- Post that joins the two arms of a forked crank, so that they swing as one. It is part of a drone's tail-rotor control.
- The arms' facing sides are 33.4 mm apart. Each has a 3.2 hole for an M3 x 12 screw and is at most 5 thick; its end is round and 6.4 wide about the hole.
- Datum: the crank's pivot axis. The post stands 10 mm from it and swings 13.3 degrees each way.
- Neighbours: the tail housing's flat side runs 7 mm from the pivot axis, parallel to the post's rest line. The pivot's own pillar reaches 4.5 mm toward the post.
- The lower arm drives the upper one through the post with up to 155 N sideways.
- Outdoors, in spray. 200 a year.

The length is given, so the diameter is the real choice. The post is bent into an S between two arms that stay parallel: 155 N x 16.7 mm = 2.6 N m at each end. With an M3 thread inside, a 6 mm bar has 19.9 mm³ there and sees 130 MPa, about half of what 6061-T6 yields at. That would do, but its end faces ask for 7 mm.

A still thicker bar would be stiffer, but room is short. At full swing the post's centre comes within 4.7 mm of the housing, so 7 mm leaves a 1.2 mm gap.

I take bright bar, face it to 33.4 on the lathe and tap both ends 8.5 deep. A 12 mm screw through a 5 mm arm reaches 7 mm in, so it clamps before it bottoms. The square faces matter, since the clamped joints carry the bending.

With a 6 mm bar, those joints are too weak for the full 155 N. The 0.4 chamfer and the arm's hole leave a ring of 5.2 by 3.2 mm, with 11.8 mm³. The bending presses its edge with 219 MPa, and the screw must add as much, with 2.9 kN, to keep the joint from gaping: 438 MPa in all, where 6061-T6 yields at 276. So the bar is 7 mm thick. Its 6.2 face still sits wholly on the arm and sees 238 MPa with 2.6 kN in the screw.

An M3 screw of class 8.8 can be tightened to only about 2.2 kN, and one of stainless A2-70 to less. So the screws must be coated steel of class 10.9, tightened to 1.6 N m. At a friction of 0.12 to 0.14 that gives 3.0 to 2.6 kN, and the 7 mm bar's edge sees 255 MPa at most.

CAD program (CadQuery, mm):

```python
"""Crank tie. Its origin is in the middle of the post, with z along it; the crank's pivot axis runs parallel, 10 mm away."""

import cadquery as cq

TAP_DRILL = {3: 2.5, 4: 3.3, 5: 4.2, 6: 5}
PITCH = {3: 0.5, 4: 0.7, 5: 0.8, 6: 1}
EDGE_THREAD = 8.5  # depth of the M3 threads
LEAD_IN = 0.4
WASHER = {3: (3.2, 7, 0.5), 4: (4.3, 9, 0.8), 6: (6.4, 12, 1.6)}  # ISO 7089
CASE_HALF = 16
FORK_HALF = CASE_HALF + WASHER[3][2] + 0.05  # half the room between the arms, before the upper one is thinned
CRANK_FLOAT = 0.3  # the upper arm is this much thinner on each face, so that the lower arm alone locates the fork


def tapped(body, face, d, depth):
    """A blind thread, drilled three pitches deeper."""
    return (
        body.faces(face)
        .workplane(origin=(0, 0, 0))
        .cboreHole(TAP_DRILL[d], d, depth, depth + 3 * PITCH[d])
    )


TIE_HALF = FORK_HALF + CRANK_FLOAT / 2

# at 6 its end faces would yield under the arms' bending
tie = cq.Workplane("XY").circle(7 / 2).extrude(TIE_HALF, both=True).faces("<Z or >Z").edges().chamfer(LEAD_IN)
for side in (">Z", "<Z"):
    tie = tapped(tie, side, 3, EDGE_THREAD)

result = tie
```
